Each of a robot's two equipment boxes closes with one large door on a foam gasket. The box is bent from 2 mm sheet, whose edge is too thin to seal on. A seat for the gasket is needed in the box's mouth.

Datum: outside of the box's floor, z up; y from the mouth's middle.
- Box outside: 1,200 × 460 mm, with 85 mm chamfers at all four corners
- Gasket: soft foam strip, 12 mm wide, its outer edge 4 mm inside the box's outline; all of it must rest on a flat face
- A battery pack passes through the mouth: z = 27 to 426; it reaches y = ±508 at its foot and ±513 from z = 324 up
- The closed door stands 3 mm from the seat and squeezes the foam by a third
- Rain and dust
- 10 a year

A flange bent from the box's own sheet would be cut at all eight corners, and the gasket would leak there. So the seat is one flat ring, laser cut from 3 mm S235 and welded into the mouth.

The outline is 1,195 × 455 mm, 0.5 mm inside the 2 mm sheet all round, with the same chamfers. The ring is 17.5 mm wide. The gasket lies on it with 1.5 mm to spare outside and 4 mm inside, so a strip laid slightly off still seals. The box is bent in two halves: the ring is laid in the open lower one, the thin sheet is clamped to its edge and welded, and the upper half then closes over it. The play is for the bends. Each half may come out 0.5 mm shallow, and a ring of the full 456 mm would then hold the two 1 mm apart at their seam.

The opening reaches from z = 20 to 440, and the battery pack passes with 7 mm below, 14 mm above and 4 mm at the lower chamfers. A wider ring would soon catch the pack.

Cutting the ring from one sheet wastes its middle, but it avoids joints in the sealing face, which would need grinding. Box and ring are powder coated together, and sealant then closes any gap that the welds leave round the ring.

The part in FreeCAD (millimetres):

```python
"""Door frame, drawn flat: x is the box's y, y is its z, from the outside of the floor, and z runs through the ring's thickness, from its middle."""

import FreeCAD as App
import Part
from FreeCAD import Vector
from math import pi, tan

SHEET = 2
BOX_L = 1200
BOX_H = 460
BOX_CHAMFER = 85
DOOR_FRAME = 20
DOOR_FRAME_T = 3
DOOR_FRAME_PLAY = 0.5  # all round, as the box's bends vary


def octagon(inset, thickness):
    """An octagonal plate with rounded corners, centred on z = 0."""
    y, c = BOX_L / 2, BOX_CHAMFER + inset * tan(pi / 8)
    half = [(y - c, inset), (y - inset, c), (y - inset, BOX_H - c), (y - c, BOX_H - inset)]
    corners = half + [(-u, v) for u, v in half[::-1]]
    points = [Vector(u, v, -thickness / 2) for u, v in corners]
    plate = Part.Face(Part.makePolygon(points + points[:1])).extrude(Vector(0, 0, thickness))
    upright = [e for e in plate.Edges if abs(e.CenterOfMass.z) < 1e-6]
    return plate.makeFillet(2 * SHEET, upright)


frame = octagon(SHEET + DOOR_FRAME_PLAY, DOOR_FRAME_T)
frame = frame.cut(octagon(DOOR_FRAME, 2 * DOOR_FRAME_T))

result = frame
Part.show(result)
```
